On the upper end of a vertical ball screw, a toothed-belt pulley sits above the bearings. Something has to fill the space between them and pass on the clamping force of the lock nut on top.

- Shaft: 20 diameter, ground.
- Lower neighbour: the upper bearing's inner ring, bore 20 with its corner rounded by up to 1.5, about 28.6 across its face. The outer ring stands still and must not be touched.
- Upper neighbour: the pulley's flat underside, 11.7 above that ring. A keyway 6 wide cuts through it, out to 12.8 from the axis.
- Around it: a fixed cover with a 40 bore.

When the drive pulls its slide up at peak force, 15 kN run from the lock nut through the pulley into the bearing. A crooked stack would bend the shaft and make the belt wander. Yearly need: 400.

This is a plain ring in a stack under load, so its end faces matter most. They must be parallel, and large enough not to be crushed.

The outside is 27, just within the inner ring's face, so it cannot rub on the outer ring, and 6.5 remain to the cover. The bore is 20.1, which slides over the shaft without lifting it off centre. Length is the 11.7 between bearing and pulley.

With 0.5 chamfers at every edge, each end is a flat ring from 21.1 to 26, or 181 mm². The pulley's keyway takes 14 mm² of the upper one. The bearing's rounded corner takes more of the lower one, where only 23 to 26 is sure to bear, or 115 mm². At 15 kN that is 130 MPa, which C45 takes without setting, with room for the nut's preload. The chamfers also keep burrs off the bearing. It is turned from bar in two chuckings and blackened.

The part in OpenSCAD (millimetres):

```openscad
// Z spacer.

$fn = 96;

lead_in = 0.5;
nip = 0.3;  // a pair of bearings stands proud of its bore by the nip, so that the cover clamps it
z_journal = 20;
top_plate_z = [450, 485];
pulley_z = 497;

module sleeve(bore, outside, ends, lead = lead_in) {
    r = bore / 2;
    big = outside / 2;
    low = ends[0];
    high = ends[1];
    rotate_extrude()
        polygon([
            [r + lead, low], [big - lead, low],
            [big, low + lead], [big, high - lead],
            [big - lead, high], [r + lead, high],
            [r, high - lead], [r, low + lead]
        ]);
}

sleeve(z_journal + 0.1, 27, [0, pulley_z - top_plate_z[1] - nip]);
```
